This is the housing of a small air gripper; heights are from its base. Two 7 mm thick steel jaws turn 15° on 3 x 12 mm dowels, 16 mm apart at 28 mm height. Two opposed pistons with 12 mm seals lie across the housing at 14.5 mm and push the jaws' tails outward by 3.8 mm. Open, the tails rest 9 mm either side of centre; at full swing a toe on each jaw lands at 22.3 mm. A plate 23.2 x 9.6 x 1.5 mm covers the dowels, held by an M2.5 countersunk screw midway between them. Below the base come an 8 mm neck and a 10 mm post, 15 mm long, for a clamp. M5 air fittings go in the post's end or the front, and two M4 screws pass through 16 mm apart, 4 mm up. Air reaches 7 bar and each dowel carries 140 N. It may be 30 mm wide, 18 mm thick and 45 mm high. We build 1,500 a year.

Bore, post and dowel holes all need close cutting, so at this number the body is milled from 6061 bar, with the post turned and the bore reamed from one flank. Hard anodising gives the pistons a lasting surface.

It is 26 x 15 x 42 mm. The 12 mm bore leaves 1.5 mm of wall front and back: 0.7 × 12 / (2 × 1.5) = 2.8 MPa at 7 bar. A 7.15 mm slot runs over the nose and down both flanks into the bore. The 18 mm wide core between is the rest for the tails, and its top stops the toes. The bore's mouths widen to 12.6 mm so that the seals pass the slot's edges unhurt.

Each dowel enters from the front, stops on a seat and is shut in by the recessed cover. A 2.4 mm hole behind it lets a punch drive it out. A 3 mm airway joins both ports to the middle of the bore.

The model, in CadQuery:

```python
"""Body."""

from math import radians, tan
import cadquery as cq

DRILL_CONE = tan(radians(31))  # height of a 118 degree point for each mm of radius
CLAMP_BORE = 10  # H7, for the standard 10 mm post
EDGE = 0.3
BODY_W, BODY_T, BODY_L = 26, 15, 42
NOSE_T, NOSE_R = 11.4, 9
FACE_L, FACE_R = 36, 6
BODY_EDGE, NOSE_EDGE = 0.6, 0.4
NOSE_EDGE_FROM = 35.5  # where a cutter clears the raised face
NECK_D, NECK_H = 12.5, 8
POST_D, POST_L = CLAMP_BORE - 0.03, 15  # standard 10 x 15 mounting post
MOUNT_D, MOUNT_PITCH, MOUNT_Z = 4.3, 16, 4
PORT_TAP_DEPTH, PORT_DRILL_DEPTH = 6.2, 8  # M5 x 0.8 air ports
AIRWAY_D = 3
BORE_D, BORE_Z = 12, 14.5
BORE_MOUTH = 12.6  # lets the seals pass the jaw slot's edges
JAW_SLOT, FORK_LEAD = 7.15, 0.4  # 0.13 of side play on a plated jaw; no screw draws the cheeks together
CORE_W, CORE_TOP = 18, 22.3  # what the jaw slot leaves round the bore
PIVOT_X, PIVOT_Z, PIVOT_D = 8, 28, 3  # under the pin cover
PIVOT_SEAT = 13.7
KNOCK_OUT_D = 2.4
COVER_L, COVER_W, COVER_T, COVER_PLAY = 23.2, 9.6, 1.5, 0.5


def round_topped(length, radius):
    """The body's outline from its base, as seen on its broad face."""
    return (
        cq.Sketch()
        .push([(0, length / 2)])
        .rect(BODY_W, length)
        .reset()
        .vertices(">Y")
        .fillet(radius)
        .reset()
    )


front, post_end = cq.Workplane("XZ", origin=(0, -BODY_T / 2, 0)), -NECK_H - POST_L

body = (
    cq.Workplane("XZ")
    .placeSketch(round_topped(BODY_L, NOSE_R))
    .extrude(NOSE_T / 2, both=True)
    .intersect(cq.Workplane("XY").box(2 * BODY_W, 2 * BODY_T, NOSE_EDGE_FROM, centered=(True, True, False)))
)
for length, radius, thickness, edge in ((FACE_L, FACE_R, BODY_T, BODY_EDGE), (BODY_L, NOSE_R, NOSE_T, NOSE_EDGE)):
    plate = (
        cq.Workplane("XZ")
        .placeSketch(round_topped(length, radius))
        .extrude(thickness / 2, both=True)
        .faces("<Y or >Y")
        .edges("not <Z")
        .chamfer(edge)
    )
    body = body.union(plate)

neck = cq.Workplane("XY").circle(NECK_D / 2).extrude(-NECK_H)
post = cq.Workplane("XY").circle(POST_D / 2).extrude(post_end).faces("<Z").edges().chamfer(0.8)
body = body.union(neck).union(post)

# jaw slot: over the nose and down both flanks into the bore
slot_base = cq.Workplane("XY", origin=(0, 0, BORE_Z))
core = slot_base.box(CORE_W, JAW_SLOT, CORE_TOP - BORE_Z, centered=(True, True, False))
jaw_slot = slot_base.box(BODY_W, JAW_SLOT, BODY_L, centered=(True, True, False)).cut(core)
body = body.cut(jaw_slot)

# lead-in for the jaws, along both flanks
lead = (
    slot_base.polyline(
        [
            (BODY_W / 2 - FORK_LEAD, -JAW_SLOT / 2),
            (BODY_W / 2, -JAW_SLOT / 2 - FORK_LEAD),
            (BODY_W / 2, JAW_SLOT / 2 + FORK_LEAD),
            (BODY_W / 2 - FORK_LEAD, JAW_SLOT / 2),
        ]
    )
    .close()
    .extrude(BODY_L)
)
body = body.cut(lead).cut(lead.mirror("YZ"))

# cylinder bore, with a lead-in for the seals at each flank
bore_lead = (BORE_MOUTH - BORE_D) / 2 / tan(radians(30))
bore = (
    cq.Workplane("XZ", origin=(0, 0, BORE_Z))
    .polyline(
        [
            (-BODY_W, 0),
            (-BODY_W, BORE_MOUTH / 2),
            (-CORE_W / 2, BORE_MOUTH / 2),
            (-CORE_W / 2 + bore_lead, BORE_D / 2),
            (CORE_W / 2 - bore_lead, BORE_D / 2),
            (CORE_W / 2, BORE_MOUTH / 2),
            (BODY_W, BORE_MOUTH / 2),
            (BODY_W, 0),
        ]
    )
    .close()
    .revolve(360, (0, 0), (1, 0))
)
body = body.cut(bore)

# air ports and the way between them and the bore
port = (
    cq.Workplane("XZ")
    .polyline(
        [
            (0, 0),
            (5 / 2, 0),
            (5 / 2, PORT_TAP_DEPTH),
            (4.2 / 2, PORT_TAP_DEPTH),
            (4.2 / 2, PORT_DRILL_DEPTH),
            (0, PORT_DRILL_DEPTH + 4.2 / 2 * DRILL_CONE),
        ]
    )
    .close()
    .revolve(360, (0, 0), (0, 1))
)
airway = cq.Workplane("XY", origin=(0, 0, post_end)).circle(AIRWAY_D / 2).extrude(BORE_Z - post_end)
body = (
    body.cut(port.translate((0, 0, post_end)))
    .cut(port.rotate((0, 0, 0), (1, 0, 0), -90).translate((0, -BODY_T / 2, MOUNT_Z)))
    .cut(airway)
)

pivots = [(-PIVOT_X, PIVOT_Z), (PIVOT_X, PIVOT_Z)]
body = (
    body.copyWorkplane(front)
    .pushPoints([(-MOUNT_PITCH / 2, MOUNT_Z), (MOUNT_PITCH / 2, MOUNT_Z)])
    .hole(MOUNT_D, BODY_T)
    .copyWorkplane(front)
    .pushPoints([(0, PIVOT_Z)])
    .hole(2.5, BODY_T / 2)
    .copyWorkplane(front)
    .pushPoints(pivots)
    .cboreHole(KNOCK_OUT_D, PIVOT_D, PIVOT_SEAT, BODY_T)
)

# recess for the pin cover, and lead-ins for the pins in its floor
recess = (
    front.center(0, PIVOT_Z)
    .slot2D(COVER_L + COVER_PLAY, COVER_W + COVER_PLAY)
    .extrude(-COVER_T)
)
body = (
    body.cut(recess)
    .copyWorkplane(cq.Workplane("XZ", origin=(0, -BODY_T / 2 + COVER_T, 0)))
    .pushPoints(pivots)
    .cskHole(PIVOT_D, PIVOT_D + 2 * EDGE, 90, COVER_T)
)

result = body
```
